- Closes the service opening of a robot arm's joint, through which a fitter reaches six screws and a cable plug.
- Datum: the housing's end face, 53 mm across.
- The opening has a smooth bore of 49 mm for the first 2.4 mm, then an M48 × 1 thread for 5.6 mm, then 2 mm of relief.
- Behind it, cables run no nearer than 20 mm to the face.
- It must come off and go back many times with a simple spanner, and seal to IP65 each time.
- No load but knocks and hosing.
- Outside, keep it low: the arm folds close.
- Needed: 200 a year.

A screwed cap opens with one tool and leaves no loose screws to drop into the joint. It is turned from 6061 with an M48 × 1 thread, and its flange stands only 2.5 mm proud, flush with the housing's 53 mm outside.

The seal is an O-ring of 1.5 mm cord directly under the flange. Its groove has a 46.6 mm root, which leaves 1.2 mm to the 49 mm bore and squeezes the cord by a fifth. The squeeze is radial, between root and bore, so it does not depend on how hard the cap is tightened. The flange stops on the end face.

The face is 3 mm thick. Three fields milled 1.2 mm deep leave a rim and two parallel ribs, 3 mm wide and 14 mm apart, for the spanner. They add nothing to the height. The inside is hollow behind the thread to save mass.

The part in FreeCAD (millimetres):

```python
"""Tee cap."""

import math
import FreeCAD as App
import Part
from FreeCAD import Vector

TEE_D = 53
TEE_RIBS = (-7, 7)

CAP_FLANGE, CAP_LAND, CAP_THREAD, CAP_FACE, CAP_RIB, O_RING = 2.5, 2.4, 5.6, 3, 1.2, 1.5


def profile(*corners):
    """The half section of a turned shape from its corners: (diameter, z) or (diameter, z, chamfer)."""
    points = []
    for k, (d, z, *cut) in enumerate(corners):
        for other in (corners[k - 1], corners[(k + 1) % len(corners)]) if cut else ():
            run = math.hypot((other[0] - d) / 2, other[1] - z)
            points.append(Vector(d / 2 + cut[0] * (other[0] - d) / 2 / run, 0, z + cut[0] * (other[1] - z) / run))
        points += [] if cut else [Vector(d / 2, 0, z)]
    return Part.Face(Part.makePolygon(points + points[:1]))


def turned(*corners):
    return profile(*corners).revolve(Vector(0, 0, 0), Vector(0, 0, 1), 360)


def field(*curves):
    """A pocket between the ribs, from its closed outline, with rounded corners."""
    face = Part.Face(Part.Wire([c.toShape() for c in curves]))
    solid = face.extrude(Vector(0, 0, CAP_RIB))
    upright = [e for e in solid.Edges if e.BoundBox.ZLength > CAP_RIB / 2]
    return solid.makeFillet(2.1, upright)


width = 3
rim = 2

outside, thread = TEE_D, 48  # outside, thread of 1 mm pitch
end, root = CAP_LAND + CAP_THREAD, thread + 1 - 1.6 * O_RING

cap = turned((0, CAP_FLANGE), (outside, CAP_FLANGE, 0.5), (outside, 0), (root, 0), (root, -2.15), (thread, -2.15), (thread, -end, 0.6), (thread - 6, -end, 0.3),
             (thread - 6, CAP_FLANGE - CAP_FACE), (0, CAP_FLANGE - CAP_FACE))

r = outside / 2 - rim
z = CAP_FLANGE - CAP_RIB

# the field between the two ribs
x = TEE_RIBS[1] - width / 2
y = math.sqrt(r**2 - x**2)
middle = field(
    Part.LineSegment(Vector(x, -y, z), Vector(x, y, z)),
    Part.Arc(Vector(x, y, z), Vector(0, r, z), Vector(-x, y, z)),
    Part.LineSegment(Vector(-x, y, z), Vector(-x, -y, z)),
    Part.Arc(Vector(-x, -y, z), Vector(0, -r, z), Vector(x, -y, z)),
)

# the fields outside the ribs
x = TEE_RIBS[1] + width / 2
y = math.sqrt(r**2 - x**2)
right = field(
    Part.Arc(Vector(x, -y, z), Vector(r, 0, z), Vector(x, y, z)),
    Part.LineSegment(Vector(x, y, z), Vector(x, -y, z)),
)
left = right.rotated(Vector(0, 0, 0), Vector(0, 0, 1), 180)

result = cap.cut([left, middle, right])
Part.show(result)
```
